- This piece closes the back of a welded fork that holds a wall roller at the end of a bumper bar.
- Datum: underside and middle line of the bar, a tube 30 square. The piece stands upright against the bar's end.
- The roller's axle sleeve is 58.7 long and upright. The fork's two cheeks lie level above and below it, from 29 below the datum to 30 above.
- The cheeks' roots are 97 long, from 75 on the car's side of the middle line to 22 beyond it.
- A 5 mm steel plate lies under the bar and is welded to this piece over 78, from 63 on the car's side of the middle line to 15 beyond it.
- Load: 2 kN from the roller toward the bar, on the bar's middle line, half through each cheek.
- Outdoors, within reach of hands.
- 80 a year.

The upper cheek pushes almost straight into the bar. The lower one pushes 29 mm below the plate that supports it, and that bending sets the thickness.

1 kN x 29 mm is 29 N m. Over the 78 mm welded width, 5 mm of steel has a section modulus of 325 mm³, so the mean stress is about 90 MPa. The roller pushes 24 mm off the weld's middle, so the near end may see about 250 MPa. S355 carries that, and it welds readily to cheeks and plate.

The piece is a flat rectangle, 97 x 59 mm. The height leaves 0.3 mm over the roller's sleeve, so the axle bolt can clamp the fork on it without bending the cheeks far.

It is laser-cut and tumbled, which breaks the edges before welding. Zinc plating follows on the finished fork.

The model, in FreeCAD:

```python
"""Fork web."""

import FreeCAD as App
import Part
from FreeCAD import Vector

BAR_Y = 1660
FORK_T = 5
FORK_Z = (458, 527)
FORK_SPAN = (1585, 1682)


def make_fork_web():
    """It lies on x = 0, the bar's end, about z = 0, which is 0.5 above the bar's underside; y runs from the bar's middle line away from the car."""
    half = (FORK_Z[1] - FORK_Z[0]) / 2 - FORK_T
    return Part.makeBox(
        FORK_T,
        FORK_SPAN[1] - FORK_SPAN[0],
        2 * half,
        Vector(0, FORK_SPAN[0] - BAR_Y, -half),
    )


result = make_fork_web()
Part.show(result)
```
